- One of two finger knobs by which a telescope user focuses, often in gloves and in the dark.
- Datum: a shoulder on the steel shaft. Beyond it the shaft is 4.04 mm across and 9 mm long, and the knob must grip it for good.
- The focuser's body comes to within 0.1 mm of the shoulder's plane at a radius of 15 mm from the shaft's axis.
- A flange lies 17 mm from that axis, so nothing may reach further out than that.
- Torque at the shaft: 50 Nmm.
- Temperatures from -5 to 35 °C, with dew.
- 6,000 a year.

A large rim gives fine control, so I use most of the 17 mm: the knob is 30 mm across and turns the shaft with 50/15 = 3.3 N at the rim. Twenty flutes about half a millimetre deep give gloves a hold.

It is moulded in ABS as a cup, with a 2.5 mm end wall, a rim of about the same thickness and a hub in the middle. Even walls avoid sink marks, and the open side faces the focuser, out of sight. The rim stops 1 mm short of the shoulder's plane and so clears the body.

The hub is 10 mm across and is drilled to 4.0 mm after moulding, because a cored hole would not hold the 0.04 mm press fit closely enough. The bore is 9.5 mm deep, so the shaft's end does not touch bottom before the hub meets the shoulder.

The model, in CadQuery:

```python
"""Focus knob."""

import cadquery as cq

SHAFT_GRIP = 9
BORE_D = 4
BORE_DEPTH = SHAFT_GRIP + 0.5
moulded = False

knob = (
    cq.Workplane("XZ")
    .polyline([
        (1.8, 0), (4.8, 0), (5, 10), (12.2, 10), (12.4, 1), (15, 1),
        (14.7, 11.5), (13.7, 12.5), (0, 12.5), (0, SHAFT_GRIP), (1.6, SHAFT_GRIP),
    ])
    .close()
    .revolve(360, (0, 0, 0), (0, 1, 0))
)

# grip flutes around the rim
flute = cq.Solid.makeCone(1, 1.4, 12)
flutes = (
    cq.Workplane("XY", origin=(0, 0, 1))
    .polarArray(15.5, 9, 360, 20)
    .eachpoint(lambda loc: flute.moved(loc))
)
knob = knob.cut(flutes)

# shaft bore with its drill point, from below
if not moulded:
    r = BORE_D / 2
    bore = (
        cq.Workplane("XZ")
        .polyline([(0, -1), (r, -1), (r, BORE_DEPTH), (0, BORE_DEPTH + 0.6 * r)])
        .close()
        .revolve(360, (0, 0, 0), (0, 1, 0))
    )
    knob = knob.cut(bore)

result = knob
```
